In a small open gearbox a plastic double gear turns outside the frame, on a shaft that stands still. Design that shaft. Distances run outward from the inner face of the plate next to the gear.

- That plate is 1.5 mm thick with a reamed 4 mm hole, and must hold the shaft firmly.
- The second plate's inner face is at -25 mm. It is also 1.5 mm thick with a 4 mm hole, and must slip on by hand. The shaft helps to keep the plates apart.
- The gear is 8 mm long with a 3.05 mm bore. It starts at 5.4 mm, to clear its neighbour, and runs dry at up to 480 rpm, or 1,280 when the car is pushed.
- It must come off without a puller, once the whole gearbox has been taken out of the car.
- A wall stands at 19.5 mm.
- Worst load: 45 N across the shaft at 10.6 mm, when a child pushes the car.
- 50 a year.

All the steps are round and on one axis, so the shaft is turned from free-cutting steel.

Between the plates it is 5 mm thick and exactly 25 mm long, and its two shoulders space the frame. The seat in the near plate is 4.03 mm, a press fit. The far spigot is 3.97 mm, which slips in, and 2 mm long, so it passes right through the sheet.

The seat's diameter carries on out to 5.4 mm and ends in a shoulder for the gear. From there the journal is 2.98 mm, 0.07 mm under the bore. Its root is the weakest place: 45 x 5.2 / 2.6 = 90 MPa, low for this steel.

A groove of 2.3 mm diameter and 0.65 mm width takes an E-clip, which comes off with a small screwdriver. It starts at 13.7 mm and gives the gear 0.3 mm of end play. The tip ends at 15.75 mm, clear of the wall.

The part in FreeCAD (millimetres):

```python
"""Slow layshaft."""

import FreeCAD as App
import Part
from FreeCAD import Vector

SHEET = 1.5
PILLAR_L = 25
GEAR_WHEEL_T = 2
GEAR_L = 8
GEAR_PLAY = 0.3
GEAR_GAP = 0.7
LAY_BODY_D = 5
LAY_SEAT_D = 4.03
LAY_SPIGOT_D = 3.97
LAY_SPIGOT_L = 2
LAY_D = 2.98
LAY_GROOVE_D, LAY_GROOVE_W, LAY_TIP_L = 2.3, 0.65, 1.4  # DIN 6799 groove
FAST_SHOULDER = SHEET + 1.2  # where the neighbouring gear's journal begins, from the inner face of the plate next to the gears
SLOW_SHOULDER = FAST_SHOULDER + GEAR_WHEEL_T + GEAR_GAP
LEAD_IN = 0.3


def round_edges(part):
    """The full circles, from the bottom up."""
    circles = [e for e in part.Edges if isinstance(e.Curve, Part.Circle) and e.isClosed()]
    return sorted(circles, key=lambda e: e.CenterOfMass.z)


def lead_in(part, bore):
    """The round edges of this diameter."""
    return [e for e in round_edges(part) if abs(e.Curve.Radius - bore / 2) < 0.001]


shoulder = SLOW_SHOULDER

groove = shoulder + GEAR_L + GEAR_PLAY
journal = Part.makeCylinder(LAY_D / 2, groove + LAY_GROOVE_W + LAY_TIP_L)
seat = Part.makeCylinder(LAY_SEAT_D / 2, shoulder)
spigot_l = PILLAR_L + LAY_SPIGOT_L
spigot = Part.makeCylinder(LAY_SPIGOT_D / 2, spigot_l, Vector(0, 0, -spigot_l))
shaft = journal.fuse(seat).fuse(spigot).removeSplitter().Solids[0]

ends = round_edges(shaft)
shaft = shaft.makeChamfer(LEAD_IN, [ends[0], ends[-1]])
shaft = shaft.makeChamfer(LEAD_IN / 2, [lead_in(shaft, LAY_SEAT_D)[-1]])

body = Part.makeCylinder(LAY_BODY_D / 2, PILLAR_L, Vector(0, 0, -PILLAR_L))
shaft = shaft.fuse(body).removeSplitter()

base = Vector(0, 0, groove)
ring = Part.makeCylinder(LAY_GROOVE_D / 2 + 1, LAY_GROOVE_W, base).cut(
    Part.makeCylinder(LAY_GROOVE_D / 2, LAY_GROOVE_W, base)
)
shaft = shaft.cut(ring)

result = shaft
Part.show(result)
```
